A round horn that screws onto a servo's shaft and takes pushrods or a small wheel. Heights are from the shaft's tip.

- Shaft: 25-tooth spline, 5.9 mm over 5.35 mm, running 4.2 mm down from the tip, with an M3 thread.
- M3 pan-head screw, head 5.5 mm across.
- The case's top face is 4.0 mm below the tip and must not be touched.
- Links of up to 1.2 mm wire, on four sides, 7 to 9 mm from the axis.
- 0.59 N m in use, 1.18 N m at stall.
- No backlash on the spline; on and off by hand many times.
- Within 24 mm across; 500,000 a year.

Nylon suits a spline that must grip and still come off. The moulded socket is 0.01 mm tight on each flank and clear at crest and root, so only the flanks touch. It is 3.2 mm deep, which keeps the hub 0.8 mm off the case. At stall the flanks carry about 25 MPa.

The plate is 20.4 mm across and 2.5 mm thick, with an 8.8 mm hub. Twelve 1.3 mm holes stand in four rows of three, the middle one 7.3 mm from the axis.

Those holes are the limit. One link at 7.3 mm pulls 81 N in use, or 28 MPa where a 1.2 mm wire bears on the hole. At stall it is 162 N and 56 MPa, too much for moist nylon, so a load that stalls the servo should be spread over several holes.

A shallow recess seats the screw's head, and a chamfer at the socket's mouth finds the spline.

The model, in build123d:

```python
"""Disc horn, upside down to its place on the shaft: z = 0 is the screw head's side, and the shaft's tip meets the socket's floor at z = 2.3."""

from build123d import *

SPLINE_D = 5.9
SPLINE_ROOT_D = 5.35
SPLINE_TEETH = 25
SPLINE_LAND = 0.12  # at crest and root, between straight V flanks
HORN_T, HORN_H, HORN_HUB_D, HORN_SOCKET = 2.5, 5.5, 8.8, 3.2
HORN_SOCKET_D, HORN_RIB_TIP_D, HORN_GRIP = 5.92, 5.42, 0.01  # clear at crest and root, and this much tight on each flank
HORN_SCREW_HOLE, HORN_RECESS_D, HORN_RECESS, HORN_RING = 3.2, 6.0, 0.3, (7.6, 9.2)
EJECTOR_D, EJECTOR_DEPTH = 3.0, 0.1  # the ejectors' seats, round the middle hole of each row
LINK_HOLE = 1.3
HORN_EDGE_R = 0.3
DISC_D, DISC_HOLE_R, DISC_HOLE_PITCH = 20.4, 7.3, 3.5
UP, DOWN = (Align.CENTER, Align.CENTER, Align.MIN), (Align.CENTER, Align.CENTER, Align.MAX)


def level(z):
    return Plane.XY.offset(z)


def spline_corners(outer_d=SPLINE_D, inner_d=SPLINE_ROOT_D, grip=0.0):
    """The spline's flanks between two diameters, four corners a tooth, with a tooth on +x; grip thins each tooth a side."""
    crest = Vector(SPLINE_D / 2, SPLINE_LAND / 2)
    root = Vector(SPLINE_ROOT_D / 2, -SPLINE_LAND / 2).rotate(Axis.Z, 180 / SPLINE_TEETH)
    top, foot = (crest + (root - crest) * ((SPLINE_D - d) / (SPLINE_D - SPLINE_ROOT_D)) for d in (outer_d, inner_d))
    tooth = [Vector(p.X, side * (p.Y - grip)) for p, side in ((foot, -1), (top, -1), (top, 1), (foot, 1))]
    return [corner.rotate(Axis.Z, 360 * k / SPLINE_TEETH) for k in range(SPLINE_TEETH) for corner in tooth]


def spline_outline(z, *sizes):
    with BuildSketch(level(z)) as outline:
        Polygon(*spline_corners(*sizes), align=None)
    return outline.sketch


def disc(z, d, x=0.0, y=0.0):
    with BuildSketch(level(z)) as outline:
        with Locations((x, y)):
            Circle(d / 2)
    return outline.sketch


def half_section(points):
    """The section of a turned shape, from (diameter, height) points."""
    with BuildSketch(Plane.XZ) as section:
        Polygon(*[(d / 2, z) for d, z in points], align=None)
    return section.sketch


def lead_in(z, d, x, y=0.0, way=1, size=0.2):
    """The chamfer at the mouth of a hole that runs up (1) or down (-1) from z."""
    with BuildPart() as mouth:
        revolve(half_section([(0, z), (d + 2 * size, z), (d - 2 * size, z + 2 * way * size), (0, z + 2 * way * size)]))
    return Pos(x, y) * mouth.part


def horn(plan, holes, ejectors):
    """A horn with its hub up: the plate in plan, and the places of its link holes and ejector seats."""
    socket_floor = HORN_H - HORN_SOCKET
    with BuildPart() as part:
        extrude(plan, HORN_T)
        Cylinder(HORN_HUB_D / 2, HORN_H, align=UP)
        fillet(part.faces().sort_by(Axis.Z)[-1].edges(), HORN_EDGE_R)
        fillet(part.faces().sort_by(Axis.Z)[0].edges(), HORN_EDGE_R)
        fillet(part.edges().filter_by_position(Axis.Z, HORN_T - 0.1, HORN_T + 0.1), HORN_EDGE_R)
        extrude(spline_outline(socket_floor, HORN_SOCKET_D, HORN_RIB_TIP_D, HORN_GRIP), HORN_SOCKET, mode=Mode.SUBTRACT)
        add(lead_in(HORN_H, SPLINE_D - 0.1, 0, way=-1, size=0.3), mode=Mode.SUBTRACT)
        Cylinder(HORN_SCREW_HOLE / 2, HORN_H, align=UP, mode=Mode.SUBTRACT)
        Cylinder(HORN_RECESS_D / 2, HORN_RECESS, align=UP, mode=Mode.SUBTRACT)
        with BuildSketch():  # a groove leaves a rim round the screw's head
            Circle(HORN_RING[1] / 2)
            Circle(HORN_RING[0] / 2, mode=Mode.SUBTRACT)
        extrude(amount=HORN_RECESS, mode=Mode.SUBTRACT)
        with Locations(*holes):
            Cylinder(LINK_HOLE / 2, HORN_T, align=UP, mode=Mode.SUBTRACT)
        with Locations((0, 0, HORN_T)), Locations(*ejectors):
            Cylinder(EJECTOR_D / 2, EJECTOR_DEPTH, align=DOWN, mode=Mode.SUBTRACT)
    return part.part


holes = [Vector(DISC_HOLE_R, k * DISC_HOLE_PITCH).rotate(Axis.Z, 90 * a) for a in range(4) for k in (-1, 0, 1)]

result = horn(disc(0, DISC_D), holes, holes[1::3])
```
